- Keeps two traction batteries from sliding on their drawer when the vehicle brakes or starts.
- Datum: middle between the batteries, on the drawer's top face.
- Batteries: 61 kg each, centred on x ±134. The foot of the case is 232 x 516 mm, but cases scatter by a few millimetres, and they must not rattle or chafe.
- Drawer: 10 mm plate, 550 mm wide, ending at y -290. It has M6 threads at (±134, ±274) and two upright M8 tie rods at (0, -160) and (0, 120), which hold the batteries down by other parts.
- Horizontal force: 100 N per battery in any direction.
- 20 a year, in a dry compartment.

The tie rods hold the batteries down, so this part only has to stop 100 N sideways. A flat frame round the feet of the cases does that.

Its two windows are 244 x 528 mm, 6 mm larger than the foot all round. A sponge strip fills that gap, takes up the scatter of the cases and keeps them off the metal edge.

The outline, 542 x 570 mm, stays inside the drawer. Between the windows is a 24 mm bar, just where the tie rods stand. Their 9 mm holes leave 7.5 mm of metal on each side.

It is laser-cut from 6 mm 5052 sheet in one go, with no threads and no bends. At that thickness an M6 x 16 screw fills the drawer's 10 mm thread without coming out below.

The part in OpenSCAD (millimetres):

```openscad
// Battery frame. Keeps two batteries from sliding on their tray.

$fn = 96;

BATTERY_X = 134;
BATTERY_WINDOW = [244, 528];
BATTERY_FRAME = [542, 570, 6];
BATTERY_FRAME_SCREW = [BATTERY_X, 274];
CLAMP_BARS_Y = [-160, 120];
CLEAR_6 = 6.6;
CLEAR_8 = 9;

TIE_RODS = [for (y = CLAMP_BARS_Y) [0, y]];

thickness = BATTERY_FRAME[2];

// The corners of a rectangle about the origin.
function four(x, y) = [for (i = [-x, x], j = [-y, y]) [i, j]];

module rounded_rectangle(length, width, radius) {
    offset(r = radius)
        square([length - 2 * radius, width - 2 * radius], center = true);
}

module holes(places, d) {
    for (p = places)
        translate(p) circle(d = d);
}

linear_extrude(height = thickness)
    difference() {
        rounded_rectangle(BATTERY_FRAME[0], BATTERY_FRAME[1], 15);
        for (s = [-1, 1])
            translate([s * BATTERY_X, 0])
                rounded_rectangle(BATTERY_WINDOW[0], BATTERY_WINDOW[1], 10);
        holes(TIE_RODS, CLEAR_8);
        holes(four(BATTERY_FRAME_SCREW[0], BATTERY_FRAME_SCREW[1]), CLEAR_6);
    }
```
